The lower half of a quadcopter camera's case closes against an upper half of 22 x 38 mm and supports the circuit board, whose underside is 1.7 mm below the joint. Taking the middle of that joint as origin, two 1.7 mm screws with 3.2 mm heads enter from below at (4, -3) and (-4, 7) and need their heads 2.7 mm under the joint, while a 3.4 mm aerial passes down at y -11.5 and hangs free to 15.7 mm below the joint. A 6 mm lens barrel leaves at the front, an 11 x 1 mm memory card at the rear and a thin lead of three 0.6 mm wires, side by side, at the left, y 2; the electronics give off 1.5 W in still air, and 50,000 are needed a year.

Heat and the aerial decide most of this shape. The case is a tray with 1 mm walls and its floor 5 mm below the joint, moulded in ABS. Eight slots, 1.3 mm wide, pierce the floor, and notches along both sides of the rim let air through.

The aerial is a lever that gets knocked. It leaves through a 3.6 mm hole in a hollow cone that stands about 3.5 mm below the floor, so the case backs it about halfway down, after 0.1 mm of play. That spares the solder joint most of a knock's bending, but not its side force: a knock at the tip, 7.2 mm below the cone's mouth, still pushes the joint, 6.8 mm above the mouth, at least as hard. Two thin fins brace the cone across the case.

Two bosses carry the board and hold the screw heads in wells, 1 mm below it. Each screw clamps boss and board to the upper half, so two screws do both jobs. The rim has half-notches for lens, card and lead. The lead's notch is shallow, so that closing the case pinches the wires and takes their pull.

The model, in build123d:

```python
"""Camera bottom."""

import math
from build123d import *

THICK = 1.0  # small ABS mouldings
DRAFT = 0.6
PLAY = 0.2
DOWN = (Align.CENTER, Align.CENTER, Align.MAX)
VENT_W = 1.3
CLEAR_D = 1.9
WELL_D = 3.6
CAMERA = (22, 38, 10)
CAMERA_VENTS = (7, 3.2, 2.2)  # count in the right side (the left has three fewer, to clear the lead), pitch, and height from the seam
CARD = (11, 15, 1)
CARD_PLAY = 0.3
CAMERA_SCREWS, CAMERA_BOARD_Z, CAMERA_LEAD_Y, BARREL_D = ((4, -3), (-4, 7)), -1.7, 2, 6
AERIAL_D = 3.4
AERIAL_Y = -11.5
AERIAL_FIN = 17


def pin(d, tip, root, x=0, y=0):
    """A drafted boss or cored hole along z, d across at its tip."""
    long = abs(tip - root)
    return Solid.make_cone(d / 2 + long * math.tan(math.radians(DRAFT)), d / 2, long, Plane((x, y, root), z_dir=(0, 0, tip - root)))


def drafted(outline, tip, root, draft=DRAFT):
    """An outline in the XY plane, drawn from root to tip with draft."""
    prism = Solid.extrude(Pos(0, 0, root) * outline, (0, 0, tip - root))
    return prism.draft(prism.faces().filter_by(Plane.XY, reverse=True), Plane((0, 0, root), z_dir=(0, 0, tip - root)), draft)


def rib(long, wide, tip, root, x=0, y=0, corner=0, draft=DRAFT):
    """A drafted rib or pocket along z, long in x and wide in y at its tip."""
    grow = abs(tip - root) * math.tan(math.radians(draft))
    face = Face.make_rect(long + 2 * grow, wide + 2 * grow)
    return drafted(Pos(x, y) * (face.fillet_2d(corner + grow, face.vertices()) if corner else face), tip, root, draft)


def camera_room(way, wall):
    """The case above (1) or below (-1) its seam, set in by wall."""
    wide, long, high = CAMERA
    with BuildPart() as room:
        add(rib(wide - 0.4 - 2 * wall, long - 0.4 - 2 * wall, way * (high / 2 - wall), -way * wall, corner=3.2 - wall, draft=2))
        fillet(room.edges().group_by(Axis.Z)[-1 if way > 0 else 0], 2.4 - wall)
    return room.part


def camera_notches(grow=0.0):
    """In the seam: for the lens, the lead, which the two halves pinch, the memory card, and a row of vents in each side."""
    (wide, long, _), (count, pitch, high) = CAMERA, CAMERA_VENTS
    barrel = Solid.make_cylinder(BARREL_D / 2 + 0.1 + grow, 4, Plane((0, long / 2 - 2, 0), z_dir=(0, 1, 0)))
    slot = CARD[2] / 2 + CARD_PLAY + grow
    notches = [barrel, rib(4, 3.4 + 2 * grow, 0.27 + grow, -0.27 - grow, -wide / 2, CAMERA_LEAD_Y), rib(CARD[0] + 2 * (CARD_PLAY + grow), 4, slot, -slot, 0, -long / 2)]
    places = [(side * wide / 2, CAMERA_LEAD_Y + (k - count // 2) * pitch) for side in (1, -1) for k in range(count) if side > 0 or abs(k - count // 2) > 1]
    return notches + [rib(4, VENT_W + 2 * grow, way * (high + grow), 0, *at, draft=2) for at in places for way in (1, -1)]


def floor_vents():
    """Slots in the bottom half, under the radio and ahead of it."""
    floor = -CAMERA[2] / 2
    return [rib(long, VENT_W, floor + THICK + 0.3, floor - 1, x, y, draft=2) for x, long, rows in ((-4, 7, (-3.6, -0.7, 2.2)), (4, 7, (2.2, 5.1, 8)), (0, 15, (11.6, 14.5))) for y in rows]


def camera_half(way):
    with BuildPart() as half:
        add(camera_room(way, 0))
        add([camera_room(way, THICK), *camera_notches()], mode=Mode.SUBTRACT)
    return half.part


floor = -CAMERA[2] / 2
with BuildPart() as bottom:
    add(camera_half(-1))
    with Locations((0, AERIAL_Y, floor + 0.3)):  # the aerial's root
        Cone(AERIAL_D / 2 + 1.2, 6.2, 3.8, align=DOWN)
    with BuildSketch(Plane.XZ.offset(-AERIAL_Y)):  # and its two fins
        Polygon((-AERIAL_FIN / 2, floor + 0.3), (-AERIAL_D / 2 - 0.9, floor - 3.3), (AERIAL_D / 2 + 0.9, floor - 3.3), (AERIAL_FIN / 2, floor + 0.3), align=None)
    extrude(amount=THICK / 2, both=True)
    with Locations((0, AERIAL_Y, floor + 1)):
        Cone(AERIAL_D / 2 + 0.7, 4.8, 3.6, align=DOWN, mode=Mode.SUBTRACT)
    add(pin(AERIAL_D + PLAY, floor - 4, floor, 0, AERIAL_Y), mode=Mode.SUBTRACT)
    add([pin(WELL_D + 1.6, CAMERA_BOARD_Z, floor + 0.5, *at) for at in CAMERA_SCREWS])
    add([pin(WELL_D - 0.2, CAMERA_BOARD_Z - 1, floor - 3, *at) + pin(CLEAR_D, CAMERA_BOARD_Z, floor, *at) for at in CAMERA_SCREWS], mode=Mode.SUBTRACT)
    add(floor_vents(), mode=Mode.SUBTRACT)

result = bottom.part
```
